- Four motor leads enter a robot's forearm through a window; this part closes the window round them.
- Window: 36 x 15.5 mm with 2 mm corners, as cast in aluminium, in a wall 6 mm thick at its thinnest.
- Leads: two of 6 mm and two of 5 mm, in one row along the window. They don't move here.
- Each lead already carries a 15 mm plug, which goes through the window first.
- Welding dust and splashes outside, motors inside: IP54.
- It must come out by hand for service.
- Yearly need: 400.

A 15 mm plug can't pass a 6 mm hole, so the seal has to open sideways. It is a block of NBR with a hole for each lead and a slit from each hole to one long edge. The leads are laid in, and the window then presses the slits shut. For that they are 0.25 mm wide at most, a single pass of the laser: the four take up 1.0 mm, and the window squeezes the length by 1.2 mm. Slits of 0.5 mm would take up 2.0 mm. Up to 0.2 mm could then stay open at each, a way in for dust and splashes, and the seal would miss IP54.

It measures 37.2 x 16.7 mm, 0.6 mm over the window on every side. That squeeze holds it without glue and takes up the roughness of the cast edge. At 6 mm thick it fills the wall at its thinnest.

The holes match their leads. They are spaced to leave 2.8 mm of rubber between neighbours and 3.4 mm at the ends, so no web tears when a lead is pressed in.

Holes, slits and outline are all square to the sheet, so one laser cut makes the piece.

CAD program (OpenSCAD, mm):

```openscad
// Duct seal, drawn in the forearm's frame: x runs along the forearm, y out from its axis, and z = 0 is the wall's inner face.

$fn = 96;

// The middles of leads that lie in a row, from the row's edge.
function side_by_side(diameters, gap) =
    [for (i = 0, start = 0; i < len(diameters); start = start + diameters[i] + gap, i = i + 1)
        start + diameters[i] / 2];

EARTH_D = 4.5;
FLEX_D = [6, 6, 5, 5, EARTH_D];  // two power leads, two resolver leads, and an earth wire that doesn't pass this window
DUCT_WINDOW = [36, 15.5];        // the window's size
DUCT_WINDOW_AT = [147.5, 88.75]; // and middle
DUCT_SEAL = 6;                   // the seal's thickness
DUCT_SQUEEZE = 0.6;              // how far it stands over the window
DUCT_WAYS = [for (u = side_by_side([for (i = [0:3]) FLEX_D[i]], 2.8))
    DUCT_WINDOW_AT[0] + 15.2 - u];  // the row is 30.4 long, and centred in the window

module rounded_rectangle(size, r) {
    offset(r = r)
        square([size[0] - 2 * r, size[1] - 2 * r], center = true);
}

// It stands over the window all round, and is slit from the inner side to each lead's hole.
module duct_seal_face() {
    slit = 0.25;  // a single pass of the laser, so that the window's squeeze closes all four slits

    difference() {
        translate(DUCT_WINDOW_AT)
            rounded_rectangle([for (size = DUCT_WINDOW) size + 2 * DUCT_SQUEEZE], 2 + DUCT_SQUEEZE);
        for (i = [0:len(DUCT_WAYS) - 1])
            translate([DUCT_WAYS[i], DUCT_WINDOW_AT[1]]) {
                circle(d = FLEX_D[i]);
                translate([-slit / 2, -DUCT_WINDOW[1]])
                    square([slit, DUCT_WINDOW[1]]);
            }
    }
}

linear_extrude(height = DUCT_SEAL)
    duct_seal_face();
```
